- A painting robot's turret ends its swing against a polyurethane pad on a fixed steel stop block. This part lies between block and pad.
- Block: flat end face, 29 mm wide and 54 mm high, solid steel that may be drilled and tapped. Datum: its inner lower corner.
- Pad: 28 mm wide and 54 mm high, glued on; it starts 0.5 mm from the datum across the width and level with it in height.
- Load: up to 70 kN, pressing the pad toward the block, on rare overruns.
- A spent pad is cut away on the robot. The surface it was glued to must then be renewable with the block left in place.
- Up to 8 mm is free between block and pad.
- Solvent vapour and paint mist.
- 300 a year.

The glued surface has to come off without the block, so it becomes a separate plate with its own screws.

The plate covers the block's whole end, 29 x 54 mm, and so backs the pad everywhere. The blow mainly squeezes it: 70,000/(28·54) = 46 MPa, far below the 235 MPa yield of mild steel. Nothing stronger is needed.

Two M4 countersunk screws hold it on the centre line, 27 mm apart. They only locate the plate and keep it on, since the load presses it home. Their 9 mm countersinks let the heads lie flush, and the pad is glued flat over them. Before that, their sockets are filled with wax and the plate is wiped clean, or glue would set in them and keep the key out. Once the pad is cut off and the wax picked out, the screws are free.

At 5 mm thick, the plate holds the countersink with 2.75 mm of straight hole below it. It is laser-cut, drilled, countersunk and zinc-plated against the damp booth air.

The part in CadQuery (millimetres):

```python
"""Swing pad plate."""

import cadquery as cq

CLEAR = {3: 3.4, 4: 4.5, 5: 5.5, 6: 6.6, 8: 9, 10: 11, 12: 13.5, 16: 17.5}

HEIGHT = 54
DEPTH = 28 + 1
PAD_PLATE = 5

plate_screws = [(DEPTH / 2, HEIGHT * share) for share in (0.25, 0.75)]

result = (
    cq.Workplane("XY")
    .box(DEPTH, HEIGHT, PAD_PLATE, centered=False)
    .faces(">Z")
    .workplane(origin=(0, 0, PAD_PLATE))
    .pushPoints(plate_screws)
    .cskHole(CLEAR[4], 9, 90)
)
```
